This part is a complete throw-away 96-well plate for thermal cycling. Heights are from the well tips.

- Footprint: 127.76 × 85.48 mm. Wells: 8 × 12 at 9 mm pitch, centred on it.
- Sockets: 17° included, 5.6 to 6.4 mm across at the block's flat top, which is wider than the plate. Only the wells may touch.
- Each well fits outside as a 0.2 mL tube: 6.0 mm across at 11 mm, rim at 21 mm.
- Closures: adhesive film, or plugs 5.6 mm across and 3 mm long.
- A heated lid presses on the rims with 300 N at 110 °C.
- Grippers squeeze the long sides with 26 N.
- A holder's 45° key fills the back right corner for 7 mm along each side.
- A 50 µL sample must follow the block with a time constant under 5 s.
- One autoclaving at 121 °C, empty.
- 2,000,000 a year.

Heat sets the thinnest wall. Through 0.25 mm of polypropylene, 50 µL has a time constant of about 4 s, so the cones get that wall. Medical polypropylene also stands the autoclave and, injection moulded, fills such a section.

The tube wall thickens toward a 1.2 mm deck, so melt runs from thick to thin. Twenty-four gates, each amid four wells, feed all the wells over the same 6.4 mm. Their pips are drawn 0.1 mm below the rims.

In the widest socket the block's face comes 12.3 mm above the tips. The skirt stops at 13.5 mm, so the cones seat first. It leans in by 2° for release, and a 0.5 mm bead at its foot makes the footprint.

Rings 0.5 mm high lift the film clear of a slightly warped deck. The 5.5 mm bore grips the plugs by 0.1 mm or a little more. An 8.5 mm corner cut clears the key.

The part in CadQuery (millimetres):

```python
"""Plate."""

from math import cos, radians, sin, sqrt, tan
import cadquery as cq

COLUMNS, ROWS, PITCH = 12, 8, 9
HEIGHT = 21  # well tips to ring tops: the length of a 0.2 mL PCR tube, for which a cycler's lid is set
FOOT_L, FOOT_W, FOOT_R = 127.76, 85.48, 1.6  # outside of the foot bead: the ANSI/SLAS 1 footprint
CORNER_CUT = 8.5  # key at A12
BEAD_W, BEAD_H = 0.5, 1
SKIRT_H, SKIRT_R = 7, FOOT_R - BEAD_W  # ends above the cycler block, so that the cones seat first
DECK_T, EDGE_R = 1.2, 0.5  # a heavier deck would starve the wells of melt
SKIRT_T, INNER_R = DECK_T, 0.5  # the wall that is gripped, and its inside corners
DRAFT = 2  # skirt, bead, rings and pockets
LABEL_L, LABEL_W, LABEL_X = 32, 4, 57  # sunk field beside column 12
DIMPLE_D = 2  # between the two rows of each pair
POCKET_DEPTH = 0.3  # label field and dimples
GATE_D, GATE_PITCH = 1.1, 2 * PITCH  # a gate in every other dimple, amid the four wells that it feeds
GATE_Z = HEIGHT - 0.1  # each gate leaves a flat pip, which ends under the rings' plane and clear of the caps
SHOULDER_D, CONE_H, CONE_ANGLE = 6, 11, 17  # outside of a 0.2 mL PCR tube, for the cycler's socket
TUBE_DRAFT, BLEND_R = 2, 10  # the wall thickens steadily from the cone toward the deck
CONE_WALL = 0.25
ROOT_W, ROOT_H = 0.3, 0.9  # flare that leads the melt from the deck into a tube
RING_D, RING_H = 7, 0.5  # sealing face for film, twice as high as the moulding may warp
MOUTH_D, LEAD_IN = 6, 0.5
BORE_D, BORE_DRAFT = 5.5, 0.6  # for 0.2 mL cap strips, without a neck that would lock the core pin
DECK_TOP = HEIGHT - RING_H
DECK_UNDER = DECK_TOP - DECK_T
FOOT_Z = DECK_TOP - SKIRT_H


def slope(degrees):
    return tan(radians(degrees))


def outline(inset, radius=0):
    """The footprint with its cut corner, drawn in by inset."""
    x, y = FOOT_L / 2 - inset, FOOT_W / 2 - inset
    cut = CORNER_CUT - (2 - sqrt(2)) * inset
    plan = cq.Sketch().polygon([(-x, -y), (x, -y), (x, y - cut), (x - cut, y), (-x, y), (-x, -y)])
    if radius:
        plan = plan.vertices().fillet(radius).reset()
    return plan


def well_shape(wall, draft, top):
    """Round tip, cone and drafted tube, lying wall inside the socket's shape and ending through the (r, z) points of top."""
    half = radians(CONE_ANGLE / 2)
    tip_r = (SHOULDER_D / 2 * cos(half) - CONE_H * sin(half)) / (1 - sin(half))
    centre = cq.Vector(0, tip_r)
    flank = centre + cq.Vector(cos(half), -sin(half)) * (tip_r - wall)
    mid = radians(45) + half / 2
    tip_mid = centre + cq.Vector(cos(mid), -sin(mid)) * (tip_r - wall)
    r, z = top[0]
    rise = (r - flank.x - (z - flank.y) * slope(draft)) / (tan(half) - slope(draft))
    shoulder = flank + cq.Vector(tan(half), 1) * rise
    # The blend's ends, equally far from the shoulder on the cone and on the tube
    reach = (BLEND_R - wall) * tan((half - radians(draft)) / 2)
    blend_start = shoulder - cq.Vector(sin(half), cos(half)) * reach
    blend_end = shoulder + cq.Vector(sin(radians(draft)), cos(radians(draft))) * reach
    return (
        cq.Workplane("XZ")
        .moveTo(0, wall)
        .threePointArc((tip_mid.x, tip_mid.y), (flank.x, flank.y))
        .lineTo(blend_start.x, blend_start.y)
        .tangentArcPoint((blend_end.x, blend_end.y), relative=False)
        .polyline([*top, (0, HEIGHT)], includeCurrent=True)
        .close()
        .revolve(360, (0, 0), (0, 1))
        .val()
    )


tube_r = SHOULDER_D / 2 + (DECK_UNDER - ROOT_H - CONE_H) * slope(TUBE_DRAFT)
ring_r = RING_D / 2 + (HEIGHT - DECK_UNDER) * slope(DRAFT)
tube = well_shape(0, TUBE_DRAFT, [(tube_r, DECK_UNDER - ROOT_H), (tube_r + ROOT_W, DECK_UNDER), (ring_r, DECK_UNDER), (RING_D / 2, HEIGHT)])
bore = well_shape(CONE_WALL, BORE_DRAFT, [(BORE_D / 2, HEIGHT - LEAD_IN), (MOUTH_D / 2, HEIGHT)])

# Deck and half skirt
plate = (
    cq.Workplane("XY", origin=(0, 0, FOOT_Z))
    .placeSketch(outline(BEAD_W, SKIRT_R))
    .extrude(SKIRT_H, taper=DRAFT)
    .faces(">Z")
    .edges()
    .fillet(EDGE_R)
)

# Foot bead
bead = (
    cq.Workplane("XY", origin=(0, 0, FOOT_Z))
    .placeSketch(outline(0, FOOT_R))
    .extrude(BEAD_H, taper=DRAFT)
)
plate = plate.union(bead)

# Room under the deck
room = (
    cq.Workplane("XY", origin=(0, 0, FOOT_Z))
    .placeSketch(outline(BEAD_W + SKIRT_T))
    .extrude(DECK_UNDER - FOOT_Z, taper=DRAFT)
    .edges("not <Z")
    .fillet(INNER_R)
)
plate = plate.cut(room)

# Label field and dimples
label = (
    cq.Workplane("XY", origin=(LABEL_X, 0, DECK_TOP))
    .slot2D(LABEL_L, LABEL_W, 90)
    .extrude(-POCKET_DEPTH, taper=DRAFT)
)
dimples = (
    cq.Workplane("XY", origin=(0, 0, DECK_TOP))
    .rarray(PITCH, 2 * PITCH, COLUMNS - 1, ROWS // 2)
    .circle(DIMPLE_D / 2)
    .extrude(-POCKET_DEPTH, taper=DRAFT)
)
plate = plate.cut(label).cut(dimples)

# Gate pips
pips = (
    cq.Workplane("XY", origin=(0, 0, GATE_Z))
    .rarray(GATE_PITCH, GATE_PITCH, COLUMNS // 2, ROWS // 2)
    .circle(GATE_D / 2)
    .extrude(DECK_TOP - POCKET_DEPTH - GATE_Z, taper=-DRAFT)
)
plate = plate.union(pips)

# Wells with their rings, all 96 alike
wells = cq.Workplane("XY").rarray(PITCH, PITCH, COLUMNS, ROWS)
plate = plate.union(wells.eachpoint(lambda loc: tube.moved(loc)))
plate = plate.cut(wells.eachpoint(lambda loc: bore.moved(loc)))

result = plate
```
